- Purpose: keep a 7 kg battery down in its bay during van transport, and come off from above when the battery is changed.
- Datum: battery centre line, heights from the floor.
- Battery: 112 wide, 146 long, top at z = 249. Two lifting loops rise to z = 267, starting 40 ahead of and behind the middle.
- A foam pad 104 x 40, 8 thick, goes between battery and strap and should be squeezed by 2.
- Shelf around the bay: top at z = 274, opening 122 wide, M5 nuts at x = ±75.
- A computer's base plate covers the area at z = 281.
- Load: 200 N upward, from a 3 g jolt.
- Dry interior.
- Yearly need: 400.

The battery top lies 25 mm below the shelf's top, so the strap must hang into the bay. A flat bar with a thick block of foam would hold it loosely. I fold a hat shape from 3 mm S235, laser-cut with four bends, flanges first, then zinc plated.

The middle's underside is at z = 255, which leaves 6 mm for the 8 mm pad. The hanging part is 116 mm wide outside and passes the 122 mm opening with 3 mm each side. At 40 mm wide it covers the pad and stays 20 mm from each lifting loop.

The flanges lie on the shelf, with 6.6 mm holes that forgive bending error. Their tops are at z = 277. A low button head adds 2.75 mm, which just clears the computer.

Under 200 N the middle bends with about 4.9 N m. On 40 x 3 mm that is 82 MPa, against a yield of 235 MPa.

The model, in CadQuery:

```python
"""Battery strap. Hangs from the shelf into the bay, and goes on after the battery."""

import cadquery as cq

BRACKET_T = 2
FRAME_T = 3
WIDE = {4: 5.4, 5: 6.6, 6: 7.6}  # screw: hole where folded or welded pieces meet
TUB_Z = 43
TUB_FLOOR_Z = TUB_Z + FRAME_T
BATTERY_H = 195
PAD_T = 8
PAD_SQUEEZE = 2
BATTERY_Z = TUB_FLOOR_Z + BRACKET_T + PAD_T - PAD_SQUEEZE
STRAP_Z, STRAP_W, STRAP_X, STRAP_SCREW_X = BATTERY_Z + BATTERY_H + PAD_T - PAD_SQUEEZE, 40, 58, 75
SHELF_Z = 271
SHELF_TOP = SHELF_Z + FRAME_T
SIDES = (1, -1)  # the robot's left is +x


def at(*corners):
    """Picks the edges whose centres lie at corners (x, z), on either side of the strap."""
    return lambda e: any(
        abs(abs(e.Center().x) - x) < 0.01 and abs(e.Center().z - z) < 0.01 for x, z in corners
    )


half = [
    (STRAP_X, STRAP_Z),
    (STRAP_X, SHELF_TOP),
    (STRAP_SCREW_X + 10, SHELF_TOP),
    (STRAP_SCREW_X + 10, SHELF_TOP + FRAME_T),
    (STRAP_X - FRAME_T, SHELF_TOP + FRAME_T),
    (STRAP_X - FRAME_T, STRAP_Z + FRAME_T),
]

strap = (
    cq.Workplane("XZ")
    .polyline(half + [(-x, z) for x, z in reversed(half)])
    .close()
    .extrude(STRAP_W / 2, both=True)
)

# each bend's inside radius is the sheet's thickness
strap = strap.edges("|Y").filter(at(half[0], half[4])).fillet(2 * FRAME_T)
strap = strap.edges("|Y").filter(at(half[1], half[5])).fillet(FRAME_T)

strap = (
    strap.copyWorkplane(cq.Workplane("XY", origin=(0, 0, SHELF_TOP + FRAME_T)))
    .pushPoints([(s * STRAP_SCREW_X, 0) for s in SIDES])
    .hole(WIDE[5], 2 * FRAME_T)
)

result = strap
```
